This rod links a piston to a gripper jaw and, through a pinion, to the opposite jaw. Measure x along it from the opposite jaw's outer face with the gripper open; the rod must start there.

It slides in 10 mm bores: a liner in that jaw, a bush liner covering x = 44.5 to 56.5 at mid stroke, and a brass cover at x = 112 to 127. Travel is ±7.5 mm. The pinion (module 0.8, 20 teeth, 20°) is at x = 67.5 at mid stroke, its axis 12 mm from the rod's. A 3 mm spring pin, parallel to the line between those axes, holds the piston at x = 89.5. The driven jaw seats the last 5 mm, ending at x = 144, with an M6 screw reaching 12 mm into the rod.

Loads: 165 N from the piston, about 310 N on a tooth at the stop, and 10.7 N m of bending at the driven jaw. 1,500 a year.

The rod is guide, piston rod and rack in one, so it needs a hard surface that resists rust: 420 stainless, induction hardened and ground to 9.97 mm. The thread stays soft.

The rack has 11 gaps over about 28 mm, enough for 15 mm of travel with teeth still in mesh at both ends. Toward one end of travel it runs into the bush liner. Its teeth are therefore topped on a round set 0.35 mm off the rod's axis. The edges clear the liner, the rod bears on the unbroken 233°, and the teeth stay 5.5 mm wide at the pitch line.

The pin hole is the weakest section. With about 7.5 N m left there, 48 mm³ gives 160 MPa.

The M6 thread is 14 mm deep for 12 mm of screw. That end has only a 0.3 mm chamfer, to keep a wide clamping face. The free end has a 0.8 mm chamfer to lead it into the liners, and 8 mm flats to hold it while the screw is tightened.

The part in FreeCAD (millimetres):

```python
"""Upper rod."""

import math

import FreeCAD as App
import Part
from FreeCAD import Vector

STROKE, GAP_CLOSED = 15, 2  # of each jaw; from the body to a closed jaw
PLAY = 0.03  # running and slip fits, taken off the shaft
EDGE = 0.3
METRIC = {3: (0.5, 2.5), 5: (0.8, 4.2), 6: (1, 5)}  # thread: pitch, tap drill
BODY_L = 85
ROD_Z = 12
PINION_X = -19.5
MODULE = 0.8
TEETH = 20
PRESSURE_ANGLE = 20
COVER_CLIP_T = 1
COVER_CLIP_EDGE = 1.5
JAW_L = 20
BOLT = 6
BOLT_HOLE = 6.6
SEAT = 5  # depth of the rod in its jaw
ROD, ROD_CHAMFER, FLATS_AF, FLATS_L = 10, 0.8, 8, 4  # flats for an 8 mm spanner
RACK_GAPS, RACK_L, RACK_RAMP = 11, 28, 1
RACK_OFFSET = 0.35  # the teeth are topped off centre and pass through the liner untouched; the rod runs on the unbroken rest of its round
ROD_THREAD, ROD_DRILL = 14, 17
PIN_D = 3
PISTON_L = 16.5
PISTON_PIN = 3
COVER_L = 15
DAMPER_T = 1.5
END = BODY_L / 2
ROD_L = SEAT + BODY_L + 2 * (GAP_CLOSED + STROKE) + JAW_L  # flush with the far jaw when open
PITCH_R, PITCH = MODULE * TEETH / 2, math.pi * MODULE
ROOT_R = PITCH_R - 1.25 * MODULE
RACK_LINE = ROD_Z - PITCH_R  # pitch line above the rod's axis
COVER_CLIP_X = END - COVER_CLIP_EDGE - COVER_CLIP_T
COVER_X = COVER_CLIP_X - COVER_L
PISTON_X = COVER_X - DAMPER_T - PISTON_L - STROKE / 2  # at mid stroke
LOWER_START = -(END + GAP_CLOSED + STROKE / 2 + SEAT)  # left ends of the rods at mid stroke
UPPER_START = -LOWER_START - ROD_L


def rod_places(start):
    """The rack's middle and the pin hole, from the left end of the rod."""
    return PINION_X - start, PISTON_X + PISTON_PIN - start


def rack_top():
    """Radius and x of the round that tops the teeth, from the rack's middle and RACK_OFFSET below the rod's axis."""
    crest, clear, half = RACK_LINE + MODULE + RACK_OFFSET, ROD / 2 + RACK_OFFSET, RACK_L / 2
    return [(clear, -half - RACK_RAMP), (crest, -half), (crest, half), (clear, half + RACK_RAMP)]


rack_x, pin_x = rod_places(UPPER_START)
slope, dedendum = math.tan(math.radians(PRESSURE_ANGLE)), PITCH_R - ROOT_R
axis = Vector(1, 0, 0)

rod = Part.makeCylinder((ROD - PLAY) / 2, ROD_L, Vector(0, 0, 0), axis)
right = [e for e in rod.Edges if e.BoundBox.XMin > ROD_L / 2]
rod = rod.makeChamfer(EDGE, right)  # the tapped end keeps a wide face to bear in its jaw
left = [e for e in rod.Edges if e.BoundBox.XMax < ROD_L / 2]
rod = rod.makeChamfer(ROD_CHAMFER, left)

flats = [
    Part.makeBox(2 * FLATS_L, ROD, ROD, Vector(-FLATS_L, side * (FLATS_AF + ROD) / 2 - ROD / 2, -ROD / 2))
    for side in (-1, 1)
]

top, root = PITCH / 4 + dedendum * slope, PITCH / 4 - dedendum * slope
corners = [(-top, dedendum), (top, dedendum), (root, -dedendum), (-root, -dedendum), (-top, dedendum)]
gap = Part.Face(Part.makePolygon([Vector(x, -ROD, z) for x, z in corners])).extrude(Vector(0, 2 * ROD, 0))
gaps = [
    gap.translated(Vector(rack_x + (i - (RACK_GAPS - 1) / 2) * PITCH, 0, RACK_LINE))
    for i in range(RACK_GAPS)
]

points = [Vector(rack_x + x, r, -RACK_OFFSET) for r, x in rack_top()]
topping = Part.Face(Part.makePolygon(points + points[:1])).revolve(Vector(rack_x, 0, -RACK_OFFSET), axis, 360)

pin_hole = Part.makeCylinder(PIN_D / 2, 2 * ROD, Vector(pin_x, 0, -ROD))

end = Vector(ROD_L, 0, 0)
thread = Part.makeCylinder(BOLT / 2, ROD_THREAD, end, -axis)
countersink = Part.makeCone(BOLT_HOLE / 2, 0, BOLT_HOLE / 2, end, -axis)
drill = Part.makeCylinder(METRIC[BOLT][1] / 2, ROD_DRILL, end, -axis)

result = (
    rod.cut(flats)
    .cut(gaps)
    .cut(topping)
    .cut(pin_hole)
    .cut(thread)
    .cut(countersink)
    .cut(drill)
    .removeSplitter()
)
Part.show(result)
```
